Each end of a slide's table needs a cover over the place where a steel dust band rises into it: 10,000 a year. Datum: the table's end face, x outward; z from the machine plate.

The table's end is 74 wide, z 53.3 to 68, with M4 threads 12 deep at y ±28, z 61, and 2.7 mm holes, 5 deep, at y ±24, z 65. The band, 40 wide, leaves at z 59.8 and lies on the body, z 53.8, from x 29 on. The body's top is 60.5 wide.

The cover keeps a plastic band guide in place by its 2 mm thick tabs, 49 wide, z 55 to 58, against the table. It also carries a nylon bar, 40 × 6.4 × 3.5, at x 26.5 to 30, with 2.7 mm holes at y ±12, z 57.6.

At the end stop a housing stands at x 33. It leans away above z 53.3 and has a pocket 61 wide and 11.5 deep. The table can overrun by up to 2.5 mm. Chips, dust, 5 to 40 °C.

A thin hood with pegs, ribs and notches is a moulding. PBT with 30% glass stays stiff and can still be melted over to hold the bar. Everything is drawn along x, the direction of the screws.

The hood is 32 mm long with walls of about 2 mm; the flanks thin to 1.4 mm at 20 mm from the table, where the pockets beside the screws end. Its nose tapers to about 70 mm with rounded corners, so the outer corners stay clear of the housing in an overrun while the middle enters the pocket. The middle of the top slopes down 4.2 mm towards the nose.

Two M4 × 35 screws hold it. Their heads sit 26.5 mm out from the table, so each screw runs between two ribs that carry its force straight back to the table instead of bending the shell. Two 2.5 mm pegs locate the cover.

Notches 2.3 mm deep trap the guide's 2 mm tabs with 0.3 mm of play. Inside the nose, two pegs pass through the bar and are heat-staked to 4.5 mm heads.

The part in CadQuery (millimetres):

```python
"""End cover."""

import math

import cadquery as cq

CLEAR = {3: 3.4, 4: 4.5, 5: 5.5, 6: 6.6}  # ISO 273 clearance holes
MOULD_DRAFT = 0.5

TABLE_W = 74
TABLE_Z = 68
UNDER_Z = 54.6
SKIRT_Z = 53.3
SKIRT_W = 67
PASSAGE_W = 42
COVER_L, COVER_NOSE_W, COVER_WALL, COVER_R = 32, 70.5, 2, 1.8
RAMP_X, RAMP_W, RAMP_NOSE_W, RAMP_DROP = 4, 40, 35, 4.2
COVER_SCREWS, COVER_SEAT, COVER_BORE = [(-28, 61), (28, 61)], 26.5, 8.5
TUNNEL_W, COVER_SLOT, COVER_RIB = 45, 5, 1.5  # each screw lies between two ribs, which carry its head to the table
PEG_D = 2.5
BAR_PEGS = [(-12, 57.6), (12, 57.6)]
COVER_PEGS, COVER_PEG = [(-24, 65), (24, 65)], 2.5
TAB_W, TAB_T, TAB_Z, TAB_PLAY = 49, 2, (55, 58), 0.3  # the end cover traps the band guide by its tabs
BAR_T = 3.5
STAKE_D = 4.5
STAKE_H = 1.2


def prism(y0, y1, z0, z1, r, length, draft):
    """A rounded section in y and z, drawn along x from 0 and narrowing by the draft."""
    section = cq.Sketch().rect(y1 - y0, z1 - z0).vertices().fillet(r)
    return (
        cq.Workplane("YZ", origin=(0, (y0 + y1) / 2, (z0 + z1) / 2))
        .placeSketch(section)
        .extrude(length, taper=draft)
    )


def ramp(sunk=0):
    """The trough that the ramp cuts in an end cover, or the same so much lower."""
    t = 2 * math.tan(math.radians(22.5))  # from a corner to the ends of its 2 mm round
    a = t * math.sqrt(0.5)
    sections = []
    for x, w, z in ((RAMP_X, RAMP_W, TABLE_Z - sunk), (COVER_L, RAMP_NOSE_W, TABLE_Z - RAMP_DROP - sunk)):
        sections.append(
            cq.Workplane("YZ", origin=(x, 0, 0))
            .moveTo(-w / 2 - 8, z + 8)
            .lineTo(-w / 2 - a, z + a)
            .tangentArcPoint((-w / 2 + t, z), relative=False)
            .lineTo(w / 2 - t, z)
            .tangentArcPoint((w / 2 + a, z + a), relative=False)
            .lineTo(w / 2 + 8, z + 8)
            .close()
            .val()
        )
    return cq.Workplane(obj=cq.Solid.makeLoft(sections, True))


def end_cover_room():
    """What the core forms in an end cover: the band's tunnel, a slot and a pocket at each screw, notches for the band guide's tabs."""
    nose, top = COVER_L - COVER_WALL, TABLE_Z - COVER_WALL
    room = prism(-TUNNEL_W / 2, TUNNEL_W / 2, SKIRT_Z - 2, top, 1, nose, MOULD_DRAFT)
    room = room.cut(ramp(COVER_WALL + 0.3))
    y, low = COVER_SCREWS[1][0], UNDER_Z + COVER_WALL
    for inner, outer, deep in (
        (y - COVER_SLOT / 2, y + COVER_SLOT / 2, COVER_SEAT - 2.5),
        (y + COVER_SLOT / 2 + COVER_RIB, TABLE_W / 2 - COVER_WALL - 0.4, 20),
    ):
        room = room.union(prism(inner, outer, low, top, 1, deep, MOULD_DRAFT))
        room = room.union(prism(-outer, -inner, low, top, 1, deep, MOULD_DRAFT))
    return room.union(
        prism(-TAB_W / 2 - 0.5, TAB_W / 2 + 0.5, SKIRT_Z - 1, TAB_Z[1] + 0.5, 0.5, TAB_T + TAB_PLAY, 1)
    )


staked = True

nose = COVER_L - COVER_WALL
head, high = (STAKE_D, STAKE_H) if staked else (PEG_D, STAKE_H * (STAKE_D / PEG_D) ** 2)

plan = [
    (0, -TABLE_W / 2),
    (COVER_L - 1.3, -COVER_NOSE_W / 2),
    (COVER_L, -PASSAGE_W / 2),
    (COVER_L, PASSAGE_W / 2),
    (COVER_L - 1.3, COVER_NOSE_W / 2),
    (0, TABLE_W / 2),
]
cover = (
    cq.Workplane("XY", origin=(0, 0, SKIRT_Z - 1))
    .polyline(plan)
    .close()
    .extrude(TABLE_Z - SKIRT_Z + 2)
    .edges("|Z")
    .edges(">>Y[-2] or <<Y[-2]")
    .fillet(4)
)
narrowing = 2 * COVER_L * math.tan(math.radians(MOULD_DRAFT))
drafted = (
    cq.Workplane("YZ", origin=(0, 0, (SKIRT_Z + TABLE_Z) / 2))
    .rect(2 * TABLE_W, TABLE_Z - SKIRT_Z)
    .workplane(offset=COVER_L)
    .rect(2 * TABLE_W - narrowing, TABLE_Z - SKIRT_Z - narrowing)
    .loft(ruled=True)
)
cover = cover.intersect(drafted).cut(ramp())


def on_rim(edge):
    c = edge.Center()
    top = c.x > 1 and c.z > TABLE_Z - RAMP_DROP - 1
    return top and (c.x > nose - 1 or abs(c.y) > RAMP_W / 2 + 5)


cover = cover.edges().filter(on_rim).fillet(COVER_R)  # flanks and nose

skirt_low, skirt_high = SKIRT_Z - 2, UNDER_Z + 0.3
skirt = (
    cq.Workplane("ZY", origin=(COVER_L, 0, (skirt_low + skirt_high) / 2))
    .rect(skirt_high - skirt_low, SKIRT_W - 0.6)
    .extrude(COVER_L, taper=MOULD_DRAFT)
)
cover = cover.cut(skirt).cut(end_cover_room())

bores = (
    cq.Workplane("ZY", origin=(COVER_L, 0, 0))
    .pushPoints([(z, y) for y, z in COVER_SCREWS])
    .circle((COVER_BORE + 0.2) / 2)
    .extrude(COVER_L - COVER_SEAT, taper=1)
)
screws = (
    cq.Workplane("YZ", origin=(1, 0, 0))
    .pushPoints(COVER_SCREWS)
    .circle(CLEAR[4] / 2)
    .extrude(COVER_SEAT - 1)
)
cover = cover.cut(bores).cut(screws)

cover_pegs = cq.Workplane("YZ").pushPoints(COVER_PEGS).circle(PEG_D / 2).extrude(-COVER_PEG)
# heat-staked over the sliding bar
bar_pegs = (
    cq.Workplane("YZ", origin=(nose, 0, 0))
    .pushPoints(BAR_PEGS)
    .circle(PEG_D / 2)
    .extrude(-BAR_T)
)
heads = (
    cq.Workplane("YZ", origin=(nose - BAR_T, 0, 0))
    .pushPoints(BAR_PEGS)
    .circle(head / 2)
    .extrude(-high)
)

result = cover.union(cover_pegs).union(bar_pegs).union(heads)
```
